This part joins two upright posts that carry a tilting mixer drum, and fastens them to the side of a hopper. The posts are 40 mm square and 950 mm apart, face to face. Lengths run from the front post's inner face, heights from the posts' feet. The hopper has two brackets, each with two M12 bolts: at 196 and 726 mm along, 32 and 138 mm up. The part's hopper side is flush with the posts. A support leg comes up from below on two M8 bolts, at 16 and 100 mm along and 25 mm out from that side. An M10 earth bolt goes at 34 mm, 138 mm up. Each post brings 1.2 kN down, and the front one also a 60 Nm twist about the length, from the drum's tilt lock 670 mm up. Outdoors; 300 a year.

Bolts must be reached from behind, and the leg needs a level seat, so a channel suits better than a closed tube. I fold it from 5 mm S355: 170 mm high, with 40 mm flanges as deep as the posts, so that its ends can be welded to them all round the profile. Its flat back lies on the brackets, and its lower flange takes the leg.

The height gives room for two bolts 106 mm apart at each bracket. Bending is slight: 1.2 kN at 244 mm beyond the rear bolts makes 293 Nm, or about 6 MPa.

Twist is the price of an open section. The post's load adds to the lock's 60 Nm: it acts 28 mm from the channel's shear centre, which lies 8 mm outside the back, so 1.2 kN makes another 34 Nm. Between the front post and the first bolts, 94 Nm causes about 48 MPa of shear and, if the leg and the welded ends gave no help, some 1.3 degrees. I accept that, since the lock moves with its post. All holes are laser cut before folding.

The part in CadQuery (millimetres):

```python
"""Beam. The front post's inner face is at x = 10; y runs from the hopper side, z from the posts' feet."""

import cadquery as cq

CLEAR = {4: 4.5, 6: 6.6, 8: 9, 10: 11, 12: 13.5, 20: 22}  # clearance holes
PIVOT_Y = 435
POST_X = (-10, 980)
POST_W = 40
BEAM_Z, BEAM_H, BEAM_T = 470, 170, 5
BEAM_Y = PIVOT_Y - POST_W / 2
BRACKET_X = (170, 700)
BRACKET_BOLTS = [(36, BEAM_Z + 32), (36, BEAM_Z + BEAM_H - 32)]
STAND_EARTH = (44, 608)
LEG_X = 68
LEG_Y = 440
LEG_BOLTS = (-42, 42)
BEND_R = 7  # inside the bend


def holes(plane, places, d, depth):
    """Round cutters from a plane at these places."""
    return cq.Workplane(plane).pushPoints(places).circle(d / 2).extrude(depth)


start, end = POST_X[0] + POST_W / 2, POST_X[1] - POST_W / 2

inside = (
    cq.Workplane("XY", origin=(start, BEAM_T, BEAM_T))
    .box(end - start, POST_W - BEAM_T, BEAM_H - 2 * BEAM_T, centered=False)
    .edges("|X and <Y")
    .fillet(BEND_R)
)
beam = (
    cq.Workplane("XY", origin=(start, 0, 0))
    .box(end - start, POST_W, BEAM_H, centered=False)
    .edges("|X and <Y")
    .fillet(BEND_R + BEAM_T)
    .cut(inside)
)

# the XZ plane looks along -Y, so a negative depth goes into the web
beam = (
    beam
    .cut(holes("XZ", [(x + u, z - BEAM_Z) for x in BRACKET_X for u, z in BRACKET_BOLTS], CLEAR[12], -BEAM_T))
    .cut(holes("XY", [(LEG_X + x, LEG_Y - BEAM_Y) for x in LEG_BOLTS], CLEAR[8], BEAM_T))
    .cut(holes("XZ", [(STAND_EARTH[0], STAND_EARTH[1] - BEAM_Z)], CLEAR[10], -BEAM_T))
)

result = beam
```
